Please design the front half of a heavy robot's forearm. It joins the rear half to the reducer that rolls the wrist, with 529 mm between the two joint faces.

At the rear joint there is a 180 mm socket, 13 mm deep, sixteen M12 threads on a 220 mm circle and an 8 mm dowel on top of that circle. At the front the reducer has a 200 mm body that reaches 46 mm in, with an O-ring round it, a 268 mm flange, and sixteen M10 screws on a 242 mm circle. Drive shafts up to 72 mm across turn inside, and the inside must stay sealed.

Standing still, the rear joint sees 8 kNm of bending; the roll drive adds 6.25 kNm of twist at its peak. The forearm enters machine openings 500 mm square. Users clamp hoses to an M8 thread on top, 338 mm ahead of the rear joint. A 6 mm gauge pin enters on top, 42 mm behind the front face. We make 150 robots a year.

A round tube suits bending and twist alike. At 195 mm outside and 150 mm inside, 8 kNm gives 17 MPa and the peak twist 7 MPa. Strength is ample; I keep the section for stiffness.

Both ends are wider than the middle, and the bore opens at the front. Sand casting in ductile iron gives that shape in one piece, cast upright round a core. Both ends are then turned.

At the rear a spigot of 179.85 mm, 12 mm long, enters the socket, with an O-ring round it. The flange behind it is 244 mm across and 25 mm thick, and its back is turned flat for the screw heads. At the front the tube flares to 268 mm to meet the reducer's flange, with a 200 mm seat 48 mm deep, 2 mm deeper than the reducer's body. A small boss on top holds the M8 thread, and the gauge hole is reamed in the flare.

CAD program (CadQuery, mm):

```python
"""Front tube. x runs forward along its axis and z is up; the rear joint is at x = 702, the front face at x = 1231."""

import cadquery as cq

PLAY = 0.05  # three times this comes off the spigot's diameter
GROOVE_W = 4
GROOVE_DEPTH = 2.4
ZERO_D, ZERO_DEPTH = 6, 10  # a reamed hole on each side of each axis; the two pins of a gauge enter both only at the axis' zero
PITCH = {8: 1.25, 10: 1.5}
CLEARANCE = {12: 13.5}
TUBE_D, TUBE_BORE, TUBE_FLANGE_D, TUBE_FLANGE_T, TUBE_PCD, TUBE_SCREWS, TUBE_PILOT, TUBE_SPIGOT = 195, 150, 244, 25, 220, 16, 180, 12
START, END = 702, 1231
TUBE_BOSS_X, TUBE_BOSS_Z = 1040, 116
BELL = 98
J4_FLANGE_D = 268
J4_PCD = 242
J4_SCREWS = 16
J4_BODY_D = 200
J4_BODY_L = 46


def round_tool(section):
    """A round tool from its half section of points (diameter, height)."""
    return (
        cq.Workplane("XZ")
        .polyline([(d / 2, z) for d, z in section])
        .close()
        .revolve(360, (0, 0, 0), (0, 1, 0))
        .val()
    )


def tapped(places, m, depth):
    core, deep = round(m - PITCH[m] + 0.001, 1), depth + 2 * PITCH[m]
    tool = round_tool([(0, 0), (m, 0), (m, -depth), (core, -depth), (core, -deep), (0, -deep - 0.18 * core)])
    return places.eachpoint(lambda loc: tool.moved(loc), useLocalCoordinates=True)


def reamed(places, d, depth):
    """Blind dowel holes."""
    tool = round_tool([(0, 0), (d, 0), (d, -depth), (d - 0.2, -depth), (d - 0.2, -depth - 0.5), (0, -depth - 0.5 - 0.18 * d)])
    return places.eachpoint(lambda loc: tool.moved(loc), useLocalCoordinates=True)


back = START - TUBE_SPIGOT
spigot_r = (TUBE_PILOT - 3 * PLAY) / 2
waist_r = TUBE_PILOT / 2 - GROOVE_DEPTH
waist_x = back + TUBE_SPIGOT / 2
flange_back = START + TUBE_FLANGE_T
bell_x = END - 0.58 * BELL
seat_x = END - J4_BODY_L - 2

# A forearm tube: a spigot and a flange at its start, a bell at its end
tube = (
    cq.Workplane("XY")
    .polyline([
        (back, TUBE_BORE / 2),
        (back, spigot_r - 1),
        (back + 1, spigot_r),
        # an O-ring's groove round the spigot
        (waist_x - GROOVE_W / 2, spigot_r),
        (waist_x - GROOVE_W / 2, waist_r),
        (waist_x + GROOVE_W / 2, waist_r),
        (waist_x + GROOVE_W / 2, spigot_r),
        (START, spigot_r),
        (START, TUBE_FLANGE_D / 2),
        (flange_back + 2, TUBE_FLANGE_D / 2),
        (flange_back + 3, TUBE_D / 2),
        (END - BELL, TUBE_D / 2),
        (bell_x, J4_FLANGE_D / 2),
        (END, J4_FLANGE_D / 2),
        (END, J4_BODY_D / 2 + 1.5),
        (END - 1.5, J4_BODY_D / 2),
        (seat_x, J4_BODY_D / 2),
        (seat_x, 94.8),
        (END - J4_BODY_L - 20, TUBE_BORE / 2),
    ])
    .close()
    .revolve(360, (0, 0, 0), (1, 0, 0))
    .edges(cq.selectors.NearestToPointSelector((flange_back + 2, 0, 0)))
    .fillet(3)
    .edges(cq.selectors.NearestToPointSelector((END - BELL, 0, 0)))
    .fillet(20)
    .edges(cq.selectors.NearestToPointSelector((bell_x, 0, 0)))
    .fillet(14)
)

boss = (
    cq.Workplane("XZ", origin=(TUBE_BOSS_X, 0, 0))
    .polyline([(0, TUBE_BORE / 2 + 4), (14, TUBE_BORE / 2 + 4), (11, TUBE_BOSS_Z), (0, TUBE_BOSS_Z)])
    .close()
    .revolve(360, (0, 0, 0), (0, 1, 0))
    .edges(">Z")
    .fillet(3)
)
tube = tube.union(boss)

# The back of the flange is turned flat for the screws
tube = tube.cut(
    cq.Workplane("YZ", origin=(flange_back, 0, 0))
    .circle(TUBE_FLANGE_D / 2 + 1)
    .circle((TUBE_D + 3) / 2)
    .extrude(5)
)

# Rear joint: screws and a dowel
tube = tube.cut(
    cq.Workplane("YZ", origin=(START, 0, 0))
    .polarArray(TUBE_PCD / 2, 180 / TUBE_SCREWS, 360, TUBE_SCREWS)
    .circle(CLEARANCE[12] / 2)
    .extrude(TUBE_FLANGE_T)
)
dowel = cq.Workplane(cq.Plane(origin=(START, 0, TUBE_PCD / 2), xDir=(0, -1, 0), normal=(-1, 0, 0)))
tube = tube.cut(reamed(dowel.pushPoints([(0, 0)]), 8, 12))

# The boss on top
boss_top = cq.Workplane("XY", origin=(TUBE_BOSS_X, 0, TUBE_BOSS_Z))
tube = tube.cut(tapped(boss_top.pushPoints([(0, 0)]), 8, 14))

# Front face
j4_holes = cq.Workplane("YZ", origin=(END, 0, 0)).polarArray(J4_PCD / 2, 0, 360, J4_SCREWS)
tube = tube.cut(tapped(j4_holes, 10, 26))

# The zero hole starts a little above the cast face
zero = cq.Workplane("XY", origin=(END - 42, 0, J4_FLANGE_D / 2 + 2))
tube = tube.cut(reamed(zero.pushPoints([(0, 0)]), ZERO_D, ZERO_DEPTH))

result = tube
```
